Two screw-support bearings sit in a block's 28 H7 bore, and this part must hold their outer rings hard against a shoulder while the screw pushes out with 1,070 N, or 2,300 N in a crash. Taking the block's face and the screw's axis as datums, the outer ring lies 1.0 mm inside the face, the block has M3 threads 6.5 mm deep on a 24 mm square, a lock nut 22 mm across turns on the axis from 4 mm in front of the face outward, and a coupling starts 13 mm in front. The slide's body lies 18.5 mm below the axis; 1,500 are made each year.

To clamp the rings, the part must touch them before it touches the block. Its nose is 1.6 mm long in 1.0 mm of room, so a 0.6 mm gap stays under the plate and the screws' whole force goes into the bearings. At 0.9 N m, four M3 screws give about 4 × 0.9 / (0.2 × 0.003) = 6,000 N, more than the crash's 2,300 N.

The plate bridges that gap between its screws and bends, so it is C45 steel, three times as stiff as aluminium. It is milled from flat bar, 36 mm square and 5 mm thick, with 3 mm left under the sunk heads. Overtightening would overstress it, so the torque must be kept.

The nose is 27.9 mm, an easy fit in the bore. The 23 mm window lets the lock nut turn with 0.5 mm all round.

The model, in CadQuery:

```python
"""Bearing retainer. Origin on the axis, at the root of the nose"""

import cadquery as cq

CLEARANCE = {2.5: 2.9, 3: 3.4, 4: 4.5, 5: 5.5}
COUNTERBORE = {2.5: 5, 3: 6, 4: 8, 5: 10}
EDGE = 0.4  # broken edges of the milled pieces
FIXED_BEARING = (12, 28, 8)
BLOCK_W = 36
RETAINER_T, RETAINER_CORNER, RETAINER_WINDOW_D = 5, 3, 23  # of steel, as it bridges a gap between its screws
RETAINER_SINK = 2
RETAINER_SCREW_SPAN = 24
RETAINER_NOSE_H, RETAINER_NOSE_PLAY = 1.6, 0.1  # the nose is 0.6 longer than its room, so that it clamps the outer rings

retainer = (
    cq.Workplane("YZ")
    .rect(BLOCK_W, BLOCK_W)
    .extrude(-RETAINER_T)
    .edges("|X")
    .fillet(RETAINER_CORNER)
    .faces(">X")
    .workplane(origin=(0, 0, 0))
    .circle((FIXED_BEARING[1] - RETAINER_NOSE_PLAY) / 2)
    .extrude(RETAINER_NOSE_H)
    .faces(">X")
    .edges()
    .chamfer(EDGE)
    .faces(">X")
    .workplane(origin=(0, 0, 0))
    .hole(RETAINER_WINDOW_D)
    .faces("<X")
    .workplane(origin=(0, 0, 0))
    .rarray(RETAINER_SCREW_SPAN, RETAINER_SCREW_SPAN, 2, 2)
    .cboreHole(CLEARANCE[3], COUNTERBORE[3], RETAINER_SINK)
)

result = retainer
```
